Between the two left posts of a carport, this part carries a switch cabinet and an inverter, together about 50 kg, and hides them from outside. Heights count from the ground, depths forward from the rear post's front face, and widths from the frame's middle plane: the post has M8 threads 40 mm to the outside at heights of 1570, 1890 and 2210 mm, and a bracket on the front post offers an upright face 22 mm to the outside, with M8 bolts at the same heights and a depth of 944.5 mm. Two steel bars, 860 × 40 × 10 mm, are joined to the inner face at heights of 1715 and 2205 mm and take the devices, which with their cable cover reach from 1518 to 2260 mm; a cable channel on the rear post begins 17 mm to the outside, and wind on the cabinet's open door adds 66 N·m about the door's hinge. It stands outdoors, and 150 are made a year.

One sheet can be both carrier and screen. I laser cut it from 3 mm steel and fold it once, so 150 a year need no tooling. The bars are welded on, then everything is primed and powder coated.

The sheet is 755 mm high, from 1512.5 to 2267.5 mm, and so covers the devices and their cable cover with a few millimetres to spare. It lies against the bracket's face, with its inner side 19 mm outside the middle plane. That leaves 2 mm beside the cable channel.

At the rear a 71 mm flange lies on the post. It turns outward, because the channel takes the room on the inner side, and its bolts can be reached from outside. At the front the sheet runs 40 mm past the bolts to lap the bracket. All six holes are 9 mm for M8.

If the sheet alone took the door's 66 N·m, it would see 66,000 / (755 × 3² / 6) = 58 MPa. The bars share that load.

CAD program (build123d, mm):

```python
"""Mounting panel. x from the frame, y from the bolts of its lap, z from its middle."""

from build123d import *

CLEAR = {3: 3.4, 4: 4.5, 5: 5.5, 6: 6.6, 8: 9, 10: 11, 12: 14, 16: 18, 20: 22}  # clearance holes
POST_W = 180
POST_D = 171
REAR_POST_Y = 4900
PANEL_X = -22
PANEL_T = 3
PANEL_H = 755
PANEL_LAP_Y, PANEL_LAP, PANEL_BOLT_Z, PANEL_BOLT_X = 3870, 80, (-320, 0, 320), -40


def folded(plane, line, t, radius=None):
    """Section of folded sheet. line is one face, with sharp corners; the metal lies to its left. radius is one for all folds, or one for each."""
    radii, line = radius if isinstance(radius, tuple) else (radius or t,) * len(line), [Vector(p) for p in line]
    ways = [(b - a).normalized() for a, b in zip(line, line[1:])]
    lefts = [Vector(-way.Y, way.X) for way in ways]
    other = [p + (a + b) * (t / (1 + a.dot(b))) for p, a, b in zip(line, lefts[:1] + lefts, lefts + lefts[-1:])]
    with BuildSketch(plane) as section:
        Polygon(*line, *other[::-1], align=None)
        for k, (a, b, r) in enumerate(zip(ways, ways[1:], radii), 1):
            outside, inside = (line[k], other[k]) if a.cross(b).Z > 0 else (other[k], line[k])
            fillet(section.vertices().sort_by_distance(inside)[0], r)
            fillet(section.vertices().sort_by_distance(outside)[0], r + t)
    return section.sketch


def discs(plane, spots, d):
    with BuildSketch(plane) as outline:
        with Locations(*spots):
            Circle(d / 2)
    return outline.sketch


def pocket(outline, depth):
    """Cuts the outline into the piece that is being built, against its plane's normal."""
    extrude(outline, -depth, mode=Mode.SUBTRACT)


def drill(plane, spots, d, depth):
    pocket(discs(plane, spots, d), depth)


def top(z=0):
    """The plane at z that looks up; its axes are x and y."""
    return Plane.XY.offset(z)


def front(y=0):
    """The plane at y that looks to -y; its axes are x and z."""
    return Plane.XZ.offset(-y)


def side(x=0):
    """The plane at x that looks to +x; its axes are y and z."""
    return Plane.YZ.offset(x)


PANEL_REAR_Y = REAR_POST_Y - POST_D / 2

line = [(PANEL_X + PANEL_T, PANEL_LAP_Y - PANEL_LAP / 2), (PANEL_X + PANEL_T, PANEL_REAR_Y), (-POST_W / 2, PANEL_REAR_Y)]
with BuildPart() as sheet:
    extrude(folded(top(), [(x, y - PANEL_LAP_Y) for x, y in line], PANEL_T), PANEL_H / 2, both=True)
    drill(side(PANEL_X + PANEL_T), [(0, z) for z in PANEL_BOLT_Z], CLEAR[8], PANEL_T)
    drill(front(PANEL_REAR_Y - PANEL_LAP_Y - PANEL_T), [(PANEL_BOLT_X, z) for z in PANEL_BOLT_Z], CLEAR[8], PANEL_T)

result = sheet.part
```
